Four film leads are heat-sealed side by side onto the end of a circuit board, and something has to keep pressing them down for the life of a sound book. Each lead's head is 5 mm long, 7 mm wide and 0.1 mm thick, and they sit at 8 mm pitch, 31 mm over all. A flat lid closes 0.7 mm above the heads. Along the board, the space is free from 0.2 mm before the heads to 5 mm beyond them. A rib backs the board under the middle of the heads. The book is dropped from 850 mm. 20,000 a year.

The heads need an even, lasting push over a gap that varies with the mouldings, so a soft strip does better than a hard rib on the lid. Foam 1 mm thick, squeezed into the 0.7 mm gap, is compressed by 30%. If the gap comes out 0.1 mm larger, it is still squeezed by 20%.

One strip serves all four leads. It is 33.2 mm long, so it covers the 31 mm row with about 1 mm over at each end, and 4 mm wide, so it stays within the heads' 5 mm and presses over the rib. Sticky foam holds to the lid while that is put on.

It is die-cut, with 1 mm corner radii.

The model, in OpenSCAD:

```openscad
// Lead clamp. The lid squeezes this foam by 30% onto the tails' heads, which lie on the board

$fn = 96;

LANE_PITCH = 8;  // the tails cross the spine side by side, over 60 mm from its open ends
LANES = 4;  // for four sounds
CLAMP_W = 4;
CLAMP_T = 1;
WALL = 1.2;
STALLS_W = LANES * LANE_PITCH + WALL;
CORNER_R = 1;

module clamp() {
    linear_extrude(CLAMP_T)
        offset(r = CORNER_R)
            square([CLAMP_W - 2 * CORNER_R, STALLS_W - 2 * CORNER_R], center = true);
}

clamp();
```
